- Job: one flat link in the chain of a folding bike lock. It carries the pull and has to resist saws and cutters.
- Datum: the link's middle, x along it. Rivet axes at x = -72.5 and +72.5 mm.
- At +72.5 an 11 mm rivet tail is clamped. Its end is flared into a 90° seat, 15.5 mm across at the upper face.
- At -72.5 the link turns on a 12.3 mm rivet shoulder. The rivet's 90° head, 15.5 mm across, sinks into the lower face.
- Links follow at a pitch of 8.6 mm. Ring and washer take 3.1 mm between the bare faces of two links.
- Plastic is moulded round it later, 2 mm thick on the edges; the covered link may be 30 mm wide.
- Load: 10 kN from rivet to rivet, with the next link pulling 8.6 mm to one side.
- Outdoors, in rain and road salt.
- 500,000 a year.

The pitch less ring and washer leaves 5.5 mm for the steel, and I use all of it. Case-hardening steel 16MnCr5 gives a skin that a hacksaw slides on, over a core that doesn't snap.

The eyes decide the width. At 24 mm, 5.75 mm stands on each side of the 12.5 mm turning hole, just over one thickness, which suits piercing. Less the countersink, 61 mm² remain: 10,000 / 61 = 164 MPa. The sideways offset adds bending at the eyes, which a pull test must prove. Between the eyes there is no hole, so a 22 mm waist is enough.

The turning hole has 0.2 mm of play on its shoulder; the other is 11 mm, for the tail to fill. Their countersinks are on opposite faces, as one takes a rivet's head and the other a rivet's flared end.

The link is blanked from strip, pierced and coined, then case-hardened, tumbled, zinc-plated and baked.

The model, in OpenSCAD:

```openscad
// Bar. A rivet's tail is set in the eye at +x; the other eye turns on the next rivet.

$fn = 96;

BAR_T = 5.5;
LINK = 145;
RAMP_FROM = 37;
RAMP_TO = 42;
END_R = 14;  // half widths of a jacket
WAIST_R = 13;
EDGE_WALL = 2;
PIVOT_D = 12.5;
TAIL_D = 11;
SINK = 1.5;
SINK_D = PIVOT_D + 2 * SINK;
eps = 0.01;

// A bar along x, with a waist; both ends are round.
module bar_outline(inset) {
    end = END_R - inset;
    waist = WAIST_R - inset;

    polygon([
        [-LINK / 2, -end],
        [-RAMP_TO, -end],
        [-RAMP_FROM, -waist],
        [RAMP_FROM, -waist],
        [RAMP_TO, -end],
        [LINK / 2, -end],
        [LINK / 2, end],
        [RAMP_TO, end],
        [RAMP_FROM, waist],
        [-RAMP_FROM, waist],
        [-RAMP_TO, end],
        [-LINK / 2, end]
    ]);
    for (x = [-LINK / 2, LINK / 2])
        translate([x, 0]) circle(r = end);
}

// Cutter for a through hole with a 90 degree countersink, down from z = 0.
module csk_hole(d) {
    rotate_extrude()
        polygon([
            [0, -BAR_T - eps],
            [d / 2, -BAR_T - eps],
            [d / 2, -(SINK_D - d) / 2],
            [SINK_D / 2 + eps, eps],
            [0, eps]
        ]);
}

module bar() {
    difference() {
        linear_extrude(height = BAR_T, center = true)
            bar_outline(EDGE_WALL);
        translate([LINK / 2, 0, BAR_T / 2])
            csk_hole(TAIL_D);
        translate([-LINK / 2, 0, -BAR_T / 2])
            rotate([180, 0, 0])
                csk_hole(PIVOT_D);
    }
}

bar();
```
